A flat robot figure stands 25 mm in front of a thin card box, measured from the rear of its frame to the box's front. Two of these spacers, upright and 100 mm apart, join them with their middles 140 mm above the desk; two a year are made. The frame is 2 mm thick with a slot of 30.4 × 2.4 mm, and the 0.6 mm box wall has a slot of 31 × 3 mm directly behind it. When an arm is held, its servo's 0.17 N·m tries to twist the figure, which puts 1.7 N up or down on each spacer. When figure and box are pushed together, this pair must find its slots before two other spacers higher up, whose tabs reach 5 mm into the box. The joints are glued, and the robot stays indoors.

A flat plate set on edge is stiff in the direction of the load. It is laser-cut from 2 mm card. Even at its weakest, beside the window in its middle, each 8 × 2 mm strip bends under only 0.85 N × 6.5 mm / (2 × 8² / 6) = 0.26 MPa, so strength decides nothing and the joints decide the shape.

The body is 50 mm high and exactly 25 mm deep. Its shoulders stand 10 mm beyond the tab at each end and set the gap, bearing on the frame and the box.

The front tab is 2 mm long and ends flush in the frame, with 1 mm lead-ins. The rear tab is 8 mm long, so it enters the box 3 mm ahead of the upper spacers, and its 3 mm chamfers help it find a slot the builder can hardly see. A 34 × 13 mm window is cut in the middle.

The part in CadQuery (millimetres):

```python
"""Rib. Holds the figure off the box, with a tab in each. Drawn lying on its side: X runs along its height, Y rearward from the box's front"""

import cadquery as cq

BOARD = 2  # painted card of the figure and its frames
LEAD_IN = 1  # on the front tab
TORSO_Y = -27
FRAME_Y = TORSO_Y + BOARD
RIB_LENGTH, RIB_TAB, RIB_WINDOW, RIB_LEAD_IN = 50, 30, (34, 13), 3
RIB_NOSE = 8
WINDOW_R = 6


def mirrored(half):
    """An outline that is symmetric about x = 0, from its right half."""
    return [*half, *[(-x, y) for x, y in reversed(half) if x]]


floor = TORSO_Y
nose = RIB_NOSE

tab, end = RIB_TAB / 2, RIB_LENGTH / 2
window = (
    cq.Workplane("XY", origin=(0, FRAME_Y / 2, 0))
    .box(*RIB_WINDOW, BOARD)
    .edges("|Z")
    .fillet(WINDOW_R)
)
rib = (
    cq.Workplane("XY", origin=(0, 0, -BOARD / 2))
    .polyline(mirrored([(tab, floor), (tab, FRAME_Y), (end, FRAME_Y), (end, 0), (tab, 0), (tab, nose)]))
    .close()
    .extrude(BOARD)
    .edges("|Z")
    .edges("<Y")
    .chamfer(LEAD_IN)
    .edges("|Z")
    .edges(">Y")
    .chamfer(RIB_LEAD_IN)
    .cut(window)
)

result = rib
```
